On the right side of a tape dispenser a pointer and a lever turn about one axis in front of a flat steel plate. I need the fixed ring around them that carries the length scale. Heights are from the plate's face, radii from the axis.

- The scale is a film 17.5 mm wide, bent to a radius of 91 mm over 159 degrees, and read from outside.
- The pointer's underside is 6 mm up, and its body reaches radius 87. Its tip crosses over the ring at 27 mm.
- A fin on the lever sweeps round outside, from radius 93.5, between 14 and 27 mm up.
- A rubber bumper has its back curved to radius 88 and leans on the ring so it can't turn. Its own post takes the blows.
- The plate has four 4.5 mm holes at radius 80, at 35, 125, 215 and 305 degrees, for M4 screws with heads 3.1 mm high.

Indoor use, 2,000 a year.

The ring carries a film and steadies a bumper, so its loads are small. Injection-moulded ABS suits that, and it gives the film a smooth surface to stick to.

The outside radius is 91 mm, to match the film and stay clear of the lever's fin. A 3 mm wall puts the inside at 88 mm, where the bumper's back fits. The ring is 26 mm high, so the film sits close to the rim and the pointer's tip passes 1 mm above it.

Four lugs reach inward to the screw holes. They are only 2 mm thick: with a 3.1 mm head on top they end at 5.1 mm, under the pointer at 6 mm.

Both faces of the wall lean 0.6 degrees, so the ring leaves the mould straight along its axis. The rim's edges are rounded. A small flat tab, 2 mm thick, stands out at the foot of the wall.

The model, in OpenSCAD:

```openscad
// Dial ring.

$fn = 96;

RING_R = 91;
RING_H = 26;
RING_WALL = 3;
LUG_R = 80;
LUGS = [35 : 90 : 359];
LUG_H = 2;
RING_TAB = 182;

inner = RING_R - RING_WALL;
lean = RING_H * tan(0.6);

// Wall section up to height h, leaning in on both sides
module wall(h) {
    run = lean * h / RING_H;
    polygon([[inner, 0], [RING_R, 0], [RING_R - run, h], [inner + run, h]]);
}

// Only the top corners are rounded
module profile() {
    hull() {
        offset(r = 0.6, $fn = 24) offset(delta = -0.6) wall(RING_H);
        wall(RING_H / 2);
    }
}

module ring() {
    rotate_extrude($fn = 360) profile();
}

// Round-ended lugs, running out into the ring wall
module lugs() {
    linear_extrude(LUG_H)
        for (a = LUGS)
            rotate(a)
                difference() {
                    intersection() {
                        hull()
                            for (x = [LUG_R, LUG_R + 14])
                                translate([x, 0]) circle(d = 12);
                        circle(r = RING_R - 1);
                    }
                    translate([LUG_R, 0]) circle(d = 4.5);
                }
}

module tab() {
    rotate(RING_TAB)
        translate([RING_R + 1, 0, 0])
            linear_extrude(LUG_H)
                offset(r = 1) offset(delta = -1)
                    square([6, 14], center = true);
}

union() {
    ring();
    lugs();
    tab();
}
```
